- Sweeps dust and dry chips off a fixed steel strip, ahead of the rollers in a moving carriage's nose.
- Strip: flat, 112 wide, smooth stainless.
- Nose: a flat inner wall, 109 long between its corner curves. The roof is about 8.5 above the strip there, and the lowest part of the wall is cut away, up to 4.7 above the strip.
- Behind: rollers begin 5.8 from that wall and must not be touched. The ribs that hold their shaft stand nearer, 4.1 from the wall.
- Motion: up to 4 m/s in both directions, all shift. Drag comes straight off the motor's thrust, so it must be small.
- It must not scratch the steel.
- Two in each axis, 600 a year.

A rubber lip would seal harder, but it grips dry steel, and drag is what this axis can't spare. Felt brushes the strip, holds fine dust and is too soft to scratch by itself. Hard grit that lodges in it still can, so a felt that is full of grit must be changed.

The piece is a plain bar, laser-cut from 4 mm wool felt. Polyester felt would melt to a hard rim on the edge that sweeps; wool only chars, and the char is brushed off. At 108 long it lies on the flat part of the nose wall and covers all but 2 mm at each edge of the strip. Its 4 mm thickness, with 0.1 for glue, just fills the 4.1 between the wall and the ribs, so no thicker sheet will do. It leaves 1.7 to the rollers.

It is 8 high and set to press on the strip by only 0.2. The upper 3.1 is glued to the wall, above the cut-away. Corners are rounded 0.5.

The part in CadQuery (millimetres):

```python
"""Strip wiper, drawn lying flat: y = 0 is the edge that sweeps the strip, y runs up from it, and z runs toward the nose wall."""

import cadquery as cq

WIPER_W = 108
WIPER_H = 8
WIPER_T = 4

result = (
    cq.Workplane("XY")
    .box(WIPER_W, WIPER_H, WIPER_T, centered=(True, False, False))
    .edges("|Z")
    .fillet(0.5)
)
```
